Please design the end cover that closes the spool bore of a small air valve and holds its return spring. Take the centre of the joint with the valve body as datum, x across and z up.

The body's end face is 24 x 38 mm with 2 mm corner radii. It has a 12 mm bore in the centre and M4 threads, 8.2 mm deep, at (-7.5, 13.5) and (7.5, -13.5). A rubber ring, 14 x 20 x 1 mm, seals the joint.

The spool end, 11.3 mm across its flat with a 7.7 mm pocket, must stop exactly in the joint plane, and hits it with 260 N. The spring is 7.4 mm across, pushes with up to 37 N and needs its seat 5 mm behind the joint. The room inside is vented. The valve is hosed down. Quantity: 3,000 a year.

The cover has to be a seal, a stop and a spring seat in one joint face. I mill it from aluminium flat bar, joint face first, and anodise it. Its outline follows the body.

The gasket lies in a ring groove 0.8 mm deep, so the 1 mm rubber is squeezed by 20% while metal meets metal. The groove is 0.8 mm wider than the gasket on each side, which gives the rubber room to spread. Inside it an island of 12.4 mm stays level with the joint and stops the spool. The contact ring is 54 mm², so 260 N gives under 5 MPa.

A 7.7 mm pocket, 5 mm deep, guides the spring and leaves a 2 mm floor.

At 7 mm thickness, a counterbore of 4 mm sinks the head of an M4 x 10 screw flush and leaves 3 mm under it. The other 7 mm of screw reach into the body's thread.

The part in CadQuery (millimetres):

```python
"""Spring cover."""

import cadquery as cq

BODY_W = 24
BODY_H = 38
BODY_R = 2
M4_CLEAR = 4.5
M4_SEAT = 7.3
REAR_SCREWS = [(-7.5, 13.5), (7.5, -13.5)]
REAR_SINK = 4
POCKET_D = 7.7
COVER_POCKET = 5
REAR_L = 7
GASKET_ID = 14
GASKET_OD = 20
GASKET_SEAT = 0.8
GASKET_ROOM = 0.8

cover = cq.Workplane("XZ").rect(BODY_W, BODY_H).extrude(-REAR_L).edges("|Y").fillet(BODY_R)

gasket_seat = (
    cq.Workplane("XZ")
    .circle(GASKET_OD / 2 + GASKET_ROOM)
    .circle(GASKET_ID / 2 - GASKET_ROOM)
    .extrude(-GASKET_SEAT)
)
pocket = cq.Workplane("XZ").circle(POCKET_D / 2).extrude(-COVER_POCKET)  # spring seat
cover = cover.cut(gasket_seat).cut(pocket)

cover = (
    cover.copyWorkplane(cq.Workplane("ZX", origin=(0, REAR_L, 0)))
    .pushPoints([(z, x) for x, z in REAR_SCREWS])
    .cboreHole(M4_CLEAR, M4_SEAT, REAR_SINK)
)

result = cover
```
